Two lift-out water tanks stand side by side in the top of a robot's dock, and this part holds them and catches spills. Coordinates are x from the centreline, y from the front face, z from the floor. Each tank is 143 mm wide, centred at x ±76, and stands at z 262 between y 14.6 and 138.4; above z 470 it reaches back to y 158. Full, it weighs about 42 N. Two spouts 6 mm thick point down from each tank at y 149, 32 mm either side of its centre, ending at z 463.5. They must seal when the tank is simply set down, and connect to 4 mm bore hoses. A frame edge supports from below at z 259.5, y 57.5 to 60. Outer shells leave 160.5 mm each side at the rear, and the dock's top is at z 515. The front one takes screws at x ±100, y 7.4, and an upright panel at x ±135, y 169.6, all in blocks whose tops are at z 509.5. 60,000 yearly.

Spilt water must not reach the electrics below, so the well and the dock's top plate are one ABS moulding without a seam. The walls are 2.5 mm thick with 0.5 degrees of draft over the 253 mm depth. The floor rests on the frame's edge, so the tanks' 84 N does not hang on the four screws alone.

At z 470 the rear wall steps back to a ledge with four seats. Each holds a 6 x 1.5 O-ring under a recess for a retaining ring, and ends below in a 6 mm nipple for the hose. Seats this high stay above most of the water and are easy to wipe.

A spout that lands beside its ring would damage it. Ribs on the floor therefore have 15-degree slopes from 34 mm down to 12 mm, then upright faces. They bring each tank to within 0.3 mm before its spouts reach the rings.

The model, in CadQuery:

```python
"""Tank well."""

from math import radians, tan
import cadquery as cq


def both(*points):
    """The points and their mirror images about x = 0."""
    return [(side * x, y) for x, y in points for side in (1, -1)]


DRAFT = 0.5
DOCK_WALL = 2.5
DOCK_COVE = DOCK_WALL / 2
ROOT = 0.5
LARGE = dict(d=2.9, pilot=2.3, free=3.3, boss=6.4, deep=9.5)  # screw for plastics 2.9 x 9.5
HALF = 163
HEIGHT = 515
CORNER = 31
SEAM_Y = 176
FRONT_DOTS, REAR_DOTS = both((100, 7.4)), both((135, 169.6))
JUG_X = 76
JUG_HALF = 71.5
JUG_Y = (14.6, 138.4)
JUG_Z = (262, 511)
TANK_WELL, WELL_LEDGE, WELL_CORNER = (-152, 152, 13, 140), (470, 160), 22
SPOUT_L = 6.8
RETAINER = (10.6, 1.5)
JUG_PORTS = both((32, 149))
JUG_SPRUE_Y = 76


def discs(d, centres, start, end, draft=DRAFT):
    """Round pins from start to end, their sides leaning in by the draft."""
    return cq.Workplane("XY", origin=(0, 0, start)).pushPoints(centres).circle(d / 2).extrude(end - start, taper=draft)


def rect(origin, x0, x1, y0, y1, front, rear, grow=0):
    """A rectangle, grown outward, with its corners rounded by front and rear."""
    x0, x1, y0, y1 = x0 - grow, x1 + grow, y0 - grow, y1 + grow
    front, rear = front + grow, rear + grow
    return (
        cq.Workplane("XY", origin=origin)
        .moveTo(x0 + front, y0)
        .lineTo(x1 - front, y0)
        .tangentArcPoint((x1, y0 + front), relative=False)
        .lineTo(x1, y1 - rear)
        .tangentArcPoint((x1 - rear, y1), relative=False)
        .lineTo(x0 + rear, y1)
        .tangentArcPoint((x0, y1 - rear), relative=False)
        .lineTo(x0, y0 + front)
        .tangentArcPoint((x0 + front, y0), relative=False)
        .close()
    )


def lean(height):
    return height * tan(radians(DRAFT))


BLOCK_Z = (HEIGHT - 15.5, HEIGHT - 5.5)  # the blocks that the top plate is screwed to

JUG_SEATS = [(side * JUG_X + x, y) for side in (1, -1) for x, y in JUG_PORTS]
JUG_SEAL_Z = WELL_LEDGE[0] - RETAINER[1] - 0.95

# width, depth and centres of the ribs on the well's floor
RIBS = [
    (16, 1.6, [(0, 45), (0, 110)]),
    (7, 1.6, both((147, 45), (147, 110))),
    (1.6, 3, both((JUG_X, TANK_WELL[2] + 3), (JUG_X, TANK_WELL[3] - 3))),
]


def jug_plan(x, level, grow):
    return rect((x, 0, level), -JUG_HALF, JUG_HALF, *JUG_Y, 18, 6, grow)


def tank_guides():
    """Ribs on the well's floor, whose slopes bring each tank to within 0.3 before its spouts meet their seals."""
    floor, foot = JUG_Z[0], lean(JUG_Z[1] - JUG_Z[0]) - 0.3
    guides = cq.Workplane("XY")
    for w, h, centres in RIBS:
        guides = guides.union(
            cq.Workplane("XY", origin=(0, 0, floor)).pushPoints(centres).rect(w, h).extrude(34, taper=DRAFT)
        )
    for x in (JUG_X, -JUG_X):
        guides = guides.cut(jug_plan(x, floor, -foot).extrude(12, taper=-DRAFT))
        guides = guides.cut(jug_plan(x, floor + 12, lean(12) - foot).extrude(22, taper=-15))
    return guides


plate, ledge, floor = HEIGHT - DOCK_WALL, WELL_LEDGE[0], JUG_Z[0]
rear, front = HALF - DOCK_WALL - 0.2, HALF - DOCK_WALL - 0.2 - lean(SEAM_Y - DOCK_WALL)
dots = (*FRONT_DOTS, *REAR_DOTS)


def form(grow):
    """The well, with the ledge that the tanks' spouts drop into."""
    x0, x1, y0, y1 = TANK_WELL
    back = y1 + grow
    step = (
        cq.Workplane("YZ")
        .polyline([(back - lean(HEIGHT - ledge), ledge - grow), (back - lean(HEIGHT), 0), (200, 0), (200, ledge - grow)])
        .close()
        .extrude(200, both=True)
        .faces(">Z").edges("<Y")
        .fillet(DOCK_COVE + DOCK_WALL - grow)
    )
    block = (
        rect((0, 0, HEIGHT), x0, x1, y0, WELL_LEDGE[1], WELL_CORNER, 8, grow)
        .extrude(floor - grow - HEIGHT, taper=DRAFT)
        .cut(step)
    )
    # the rear edge of the ledge runs on smoothly down both sides of the step
    ledge_edge = block.edges(cq.selectors.NearestToPointSelector((0, WELL_LEDGE[1] + grow, ledge - grow)))
    return block.faces("<Z").edges().add(ledge_edge).fillet(DOCK_COVE + grow)


well = (
    cq.Workplane("XY", origin=(0, 0, plate))
    .polyline([(-front, DOCK_WALL + 0.2), (front, DOCK_WALL + 0.2), (rear, SEAM_Y), (-rear, SEAM_Y)])
    .close()
    .extrude(DOCK_WALL)
    .edges("|Z").edges("<Y")
    .fillet(CORNER - DOCK_WALL)
    .union(form(DOCK_WALL))
)
# cove between the well and the underside of the plate
well = well.edges(
    cq.selectors.BoxSelector((-155, 10, plate - 0.1), (155, 163, plate + 0.1), boundingbox=True)
).fillet(DOCK_COVE)

well = (
    well.union(discs(8.8, dots, plate, BLOCK_Z[1], 0))
    .union(discs(12.4, JUG_SEATS, ledge - DOCK_WALL, ledge - 9))
    .union(discs(6, JUG_SEATS, ledge - 9, ledge - 18))
)
well = well.edges().filter(lambda e: abs(e.Center().z - (ledge - 9)) < 0.01 and e.Length() < 20).fillet(ROOT)

well = (
    well.cut(form(0))
    .cut(discs(8, both((JUG_X, JUG_SPRUE_Y)), floor, floor - 0.6))  # clear the tanks' sprue marks
    .cut(discs(6, dots, HEIGHT, HEIGHT - 3, 0))
    .cut(discs(LARGE["free"], dots, HEIGHT - 3, BLOCK_Z[1], 0))
    .cut(discs(RETAINER[0] + 0.05, JUG_SEATS, ledge, ledge - RETAINER[1], 0))
    .cut(discs(8.45, JUG_SEATS, ledge, JUG_SEAL_Z - 0.95, 0))  # seat of the O-ring 6 x 1.5
    .cut(discs(6.6, JUG_SEATS, ledge, ledge - SPOUT_L - 0.2))
    .cut(discs(3.4, JUG_SEATS, ledge - SPOUT_L, ledge - 18))
    .union(tank_guides())
)

# the ribs' roots on the floor, which run on up the walls
roots = []
for w, h, centres in RIBS:
    for x, y in centres:
        foot = cq.selectors.BoxSelector(
            (x - w / 2 - 0.1, y - h / 2 - 0.1, floor - 0.1),
            (x + w / 2 + 0.1, y + h / 2 + 0.1, floor + 0.1),
            boundingbox=True,
        )
        roots += well.edges(foot).vals()

result = well.newObject(roots).fillet(ROOT)
```
